- Middle frame of a vacuum pump: holds the pump body and oil case in front and the motor unit behind, and is the cooling fan's room. 600 a year.
- Datum: shaft axis at the front face; x toward the motor, y sideways, z up (mm).
- x = 0: pump body on a 52 spigot, 6 long; about 32 kg, centred 128 in front. The oil case surrounds it, ±91 wide, with lugs to ±108.
- x = 69: motor unit. The fan is 166 across, from x = 48 to 67.5, and must blow forward along both sides of the case.
- z = −100: two rails, 55 wide, centred at y = ±81.
- Sides: sheet covers, inner faces at y = ±106.8.
- Top: M8 lifting eye for the 68 kg pump; ballast valve at x = 24, y = −51, its air leaving the front face at y = −51, z = 50.
- No opening may admit a 12 mm test finger.
- The pump may weigh 75 kg.

One box has to carry an overhung 32 kg body and leave room for a fan. I sand-cast it in A356, because iron would weigh 2.7 times as much. At 600 a year a die-casting tool this large would not pay back. A core forms the fan's room, open to the rear, and the joint faces and base are milled.

The front wall is 14 mm thick, 12 mm under the heads of the four M8 screws that hold the body. Its weight makes 32 × 9.81 × 0.128 = 40 N m. Across screw rows 52 mm apart, that is about 390 N on each upper screw.

The room's floor lies 88 mm below the shaft, 5 mm clear of the fan. Air leaves through a window in each side. The front wall's edges are cut back to y = ±96 between the case's lugs, which leaves 10.8 mm gaps behind the covers, too narrow for the finger.

At the rail screws the floor is at least 28 mm thick, enough for M8 threads 20 mm deep. Ballast air comes down a 10 mm drilling and leaves by a 6 mm one.

The part in build123d (millimetres):

```python
"""Housing."""

import math
from build123d import *

DRAFT = 1  # castings fall away from their parting
STOCK = 5  # on the castings' machined faces
PITCH = {3: 0.5, 4: 0.7, 5: 0.8, 6: 1, 8: 1.25}
CLEAR = {3: 3.4, 4: 4.5, 5: 5.5, 6: 6.6, 8: 9}
LEAD_IN, LEAD_SLOPE = 1, math.tan(math.radians(30))  # at bearings, spigots and seal seats
RING_SEAT_D, RING_SET = 16, 1.5  # seat of a 12 x 2 O-ring
SINK_D = 14
FOOT_H = 10
RAIL_H = 25
RAIL_Y = 81
RAIL_SCREWS_X = (20, 55)
RAIL_SCREWS = [(x, y) for y in (-RAIL_Y, RAIL_Y) for x in RAIL_SCREWS_X]
AXIS_Z = 135
BOTTOM, TOP, HALF_W, CORNER_R = FOOT_H + RAIL_H - AXIS_Z, 143, 108, 11
CASE_BOTTOM = -99
LUGS = [(CASE_BOTTOM, -63), (9, 38), (108, TOP)]
SCREWS_Y, SCREWS_Z = (-95, 95), (-83, 23.5, 126)
CASE_SCREWS = [(y, z) for y in SCREWS_Y for z in SCREWS_Z]
CASE_DOWELS = [(-80, 132), (80, 132)]  # at both faces of the housing
HOUSING_L, HOUSING_WALL, DECK_HALF, VENT_HALF = 69, 12, 92.5, 96
BRACKET_SCREWS = [(y, z) for y in SCREWS_Y for z in SCREWS_Z[::2]]
COVER_T = 1.2
COVER_SCREWS = [(HOUSING_L / 2, z) for z in (-83, 124)]
EYE, BALLAST, DECK_SEAT, EYE_SPOT, BALLAST_SPOT = (19, 0), (24, -51), 140, 22, 40
SPIGOT_D = 52
MOUNT_PCD = 74
AIR_D, AIR_DEPTH = 10, 95  # ballast air shaft
FAN_ROOM, POST_L = [(70, -88, 131), (VENT_HALF, -72, 114)], 11  # a cross of two bars: half width, floor and roof
DOWEL_DEPTH = 10
UPPER_DOWELS = [(22, 72), (-58, 60)]  # only the first is used here
BODY_DOWEL = UPPER_DOWELS[0]  # sets the pump body's angle, once the spigot has entered
DOWEL_TIGHT = 5.99
DOWEL_FREE = 6.1
AIRWAY = (BALLAST[1], 50)
WAY_D = 6
BALLAST_PCD = 31
BALLAST_TURN = 250
UP = (Align.CENTER, Align.CENTER, Align.MIN)
DOWN = (Align.CENTER, Align.CENTER, Align.MAX)


def circle_of(pcd, count, start, at=(0, 0)):
    turns = [math.radians(start + 360 * k / count) for k in range(count)]
    return [(at[0] + pcd / 2 * math.cos(a), at[1] + pcd / 2 * math.sin(a)) for a in turns]


MOUNT_SCREWS = circle_of(MOUNT_PCD, 4, 45)
BALLAST_SCREWS = circle_of(BALLAST_PCD, 3, BALLAST_TURN)


def about(at, points):
    return [(at[0] + u, at[1] + v) for u, v in points]


def on(side, level, points):
    """Places on the face that looks toward side; points give the other two coordinates."""
    k = "XYZ".index(side[1])
    way = [(side[0] + "1" if i == k else 0) for i in range(3)]
    return [Plane((*p[:k], level, *p[k:]), z_dir=tuple(map(int, way))).location for p in points]


def holes(places, d, depth):
    with Locations(*places):
        Cylinder(d / 2, depth, align=DOWN, mode=Mode.SUBTRACT)


def spot_faces(places, d, height=12):
    with Locations(*places):
        Cylinder(d / 2, height, align=UP, mode=Mode.SUBTRACT)


def tapped(places, d, depth):
    holes(places, d, depth)
    holes(places, d - PITCH[d], depth + 2 * PITCH[d])


def lead_in(side, level, d, at=(0, 0)):
    with Locations(*on(side, level, [at])):
        Cone(d / 2, d / 2 + LEAD_IN * LEAD_SLOPE, LEAD_IN, align=DOWN, mode=Mode.SUBTRACT)


def outline(corners):
    """A polygon of (u, v) corners; a third number rounds that corner."""
    with BuildSketch() as shape:
        with BuildLine():
            Polyline(*[c[:2] for c in corners], close=True)
        make_face()
        for u, v, radius in (c for c in corners if len(c) == 3):
            fillet(shape.vertices().sort_by_distance((u, v, 0))[0], radius)
    return shape.sketch


def groove(a, b, width):
    SlotCenterPoint(((a[0] + b[0]) / 2, (a[1] + b[1]) / 2), b, width)


def drafted(corners, half):
    """A cast block that parts at y = 0."""
    with BuildPart() as block:
        with BuildSketch(Plane.XZ):
            add(outline(corners))
        extrude(amount=half, taper=DRAFT)
        mirror(about=Plane.XZ)
    return block.part


def slab(x0, x1, z0, z1, half, shoulder=0):
    with BuildPart() as block:
        add(drafted([(x0, z0), (x1, z0), (x1, z1), (x0, z1)], half))
        if shoulder:
            fillet([e for e in sides(block).filter_by(Axis.X) if e.center().Z > (z0 + z1) / 2], shoulder)
    return block.part


def sides(block):
    by_y = block.edges().group_by(Axis.Y)
    return by_y[0] + by_y[-1]


def housing_casting():
    end, base, seat = HOUSING_L + STOCK, BOTTOM - STOCK, HALF_W - COVER_T
    with BuildPart() as housing:
        add(slab(-STOCK, end, base, TOP, DECK_HALF))
        add(slab(-STOCK, end, base, TOP - 2.6, seat, CORNER_R))  # under the covers
        with BuildSketch(Plane.YZ.offset(-STOCK)):  # vents between the lugs, too narrow for a finger
            for (_, z0), (z1, _) in zip(LUGS, LUGS[1:]):
                add(outline([(HALF_W, z0), (HALF_W, z1), (VENT_HALF, z1 - 1, 3), (VENT_HALF, z0 + 1, 3)]))
            mirror(about=Plane.YZ)
        extrude(amount=30, mode=Mode.SUBTRACT)
    return housing.part


def housing_room():  # the fan's room, open to the rear, and a window to each side
    front = HOUSING_WALL + 2
    with BuildPart() as room:
        for back, half, low, high in [*[(HOUSING_L + 35, *bar) for bar in FAN_ROOM], (HOUSING_L - POST_L, HALF_W + 30, *FAN_ROOM[1][1:])]:
            add(drafted([(front, low, 8), (back, low, 8), (back, high, 8), (front, high, 8)], half))
        for (x, y), low in [(BALLAST, AIRWAY[1] - 12), (EYE, 118)]:  # bosses on the front wall
            with BuildSketch(Plane.XY.offset(low)):
                groove((0, y), (x, y), 24)
            extrude(amount=TOP, mode=Mode.SUBTRACT)
    return room.part


with BuildPart() as housing:
    add(housing_casting())
    add(housing_room(), mode=Mode.SUBTRACT)
    with Locations((HOUSING_L / 2, 0, BOTTOM)):
        Box(HOUSING_L, 300, 300, align=UP, mode=Mode.INTERSECT)
    tapped(on("-X", 0, CASE_SCREWS) + on("+X", HOUSING_L, BRACKET_SCREWS), 8, 20)
    holes(on("-X", 0, [BODY_DOWEL, *CASE_DOWELS]), DOWEL_TIGHT, DOWEL_DEPTH)
    holes(on("+X", HOUSING_L, CASE_DOWELS), DOWEL_FREE, DOWEL_DEPTH)
    holes(on("-X", 0, [(0, 0)]), SPIGOT_D, 16)
    lead_in("-X", 0, SPIGOT_D)
    holes(on("-X", 0, MOUNT_SCREWS), CLEAR[8], 16)
    spot_faces(on("+X", HOUSING_WALL, MOUNT_SCREWS), SINK_D)
    holes(on("-X", 0, [AIRWAY]), WAY_D, BALLAST[0])
    spot_faces(on("+Z", DECK_SEAT, [BALLAST]), BALLAST_SPOT)
    holes(on("+Z", DECK_SEAT, [BALLAST]), RING_SEAT_D, RING_SET)
    holes(on("+Z", DECK_SEAT, [BALLAST]), AIR_D, AIR_DEPTH)
    tapped(on("+Z", DECK_SEAT, about(BALLAST, BALLAST_SCREWS)), 3, 6.5)
    spot_faces(on("+Z", DECK_SEAT, [EYE]), EYE_SPOT)
    tapped(on("+Z", DECK_SEAT, [EYE]), 8, 16)
    tapped(on("-Z", BOTTOM, RAIL_SCREWS), 8, 20)
    tapped(on("-Y", COVER_T - HALF_W, COVER_SCREWS) + on("+Y", HALF_W - COVER_T, COVER_SCREWS), 4, 9)

result = housing.part
```
